A drone's motor has a light guard outboard of it: a plate below, a curved rail above, and two posts between them. Design the post.

- The plates' facing surfaces are 75 mm apart and parallel.
- Both plates are 3 mm thick and have a 4.5 mm hole for each post, in line.
- M4 × 10 button-head screws come through the plates from outside.
- The post stands 75 mm from the rotor's axis, and the motor's radius is 44.5 mm.
- People grab and lean on the rail: 50 N sideways, shared by two posts.
- Rotor wash, spray, daily rinse.
- 16,000 a year.

A plain round spacer with a thread in each end is all this takes. It is turned from 8 mm bright 6061 bar, so only the ends are worked: faced to 75 mm, drilled and tapped.

With 25 N at the top, the foot sees 25 × 75 = 1.9 N·m. Less the M4 hole, an 8 mm round has about 47 mm³ of section modulus, so the stress is 40 MPa. The 8 mm face also gives the plate a seat 1.75 mm wide all round its 4.5 mm hole.

The screws pass 3 mm of plate and reach 7 mm into the post. The thread is 10 mm deep, so they clamp before they bottom. Both ends are alike, and the post can't be fitted the wrong way up. It is anodised, with the threads masked.

The model, in CadQuery:

```python
"""Guard post."""

import math
import cadquery as cq

PITCH = {3: 0.5, 4: 0.7, 5: 0.8, 6: 1}  # ISO 261 coarse
POD_BOTTOM = 28
GUARD_TOP = 47
GUARD_POST_D = 8
GUARD_POST_TAP = 10


def tan(angle):
    return math.tan(math.radians(angle))


def turned(profile):
    """A solid of revolution about z, from the corners (radius, z) of its half section."""
    return cq.Workplane("XZ").polyline(profile).close().revolve(360, (0, 0, 0), (0, 1, 0))


def tapped(d, depth):
    """A blind tapped hole along +z: the thread, three pitches of drilling beyond it and the drill's point."""
    core, end = (d - PITCH[d]) / 2, depth + 3 * PITCH[d]
    return turned([(0, 0), (d / 2, 0), (d / 2, depth), (core, depth), (core, end), (0, end + core / tan(59))])


length = GUARD_TOP + POD_BOTTOM
tap = tapped(4, GUARD_POST_TAP)
post = (
    cq.Workplane("XY")
    .circle(GUARD_POST_D / 2)
    .extrude(length)
    .cut(tap)
    .cut(tap.rotate((0, 0, 0), (1, 0, 0), 180).translate((0, 0, length)))
)

result = post
```
